The ceramic core of a high voltage fuse needs a metal end to which its silver ribbon can be welded. Measured from the core's end face, the seat is 8.04 mm across and 4.7 mm long, with a 0.35 mm chamfer at its end, and the part is cemented there. The ribbon, 1 by 0.05 mm, arrives along notches whose floors lie at 9 mm diameter and must run on without a kink, with at least 3 mm of the core's length to lap on. A brass strip with a 6 by 5.4 mm pad, its corners cut, is spot welded to the outer end. It carries 5 A in hot, dry sand, and the yearly number is 60,000.

The ribbon sets the outside: 9 mm, flush with the notch floors. A small drawn cup in brass gives that surface and a closed end for the strip's weld in one piece. It takes two draws and a trim, and stays bare because both joints that carry current are spot welds.

The wall is 0.38 mm, so the inside is 8.24 mm and the cement has 0.1 mm a side on the seat. The wall's section is about 10 mm², or 0.5 A/mm² at 5 A.

At 5 mm long, and with 0.1 mm of cement on the core's end too, the cup stops 0.18 mm short of the seat's shoulder, so it beds on the core's end and not on the shoulder. That length gives the ribbon its lap clear of the rounded corner. The corner radius of 1.2 mm suits drawing and leaves a flat 6.6 mm across for the strip's weld.

CAD program (OpenSCAD, mm):

```openscad
// Core cap, mouth up: z = 0 is the outside of its closed end.
// The core's end face lies at z = 0.48, above the floor and 0.1 of cement.

$fn = 96;

WINDING_D = 9;
CORE_CAP_L = 5;
CORE_CAP_T = 0.38;
CORE_CAP_R = 1.2;
diameter = WINDING_D;
length = CORE_CAP_L;
wall = CORE_CAP_T;
radius = CORE_CAP_R;
eps = 0.01;

// Half section of a cylinder with a rounded bottom edge
module half_section(r, h, fillet) {
    hull() {
        square([r - fillet, h]);
        translate([0, fillet]) square([r, h - fillet]);
        translate([r - fillet, fillet]) circle(fillet);
    }
}

module shell() {
    rotate_extrude()
        difference() {
            half_section(diameter / 2, length, radius);
            // Cavity, open at the top
            translate([-eps, wall])
                square([2 * eps, length - wall + eps]);
            translate([0, wall])
                half_section(diameter / 2 - wall, length - wall + eps, radius - wall);
        }
}

shell();
```
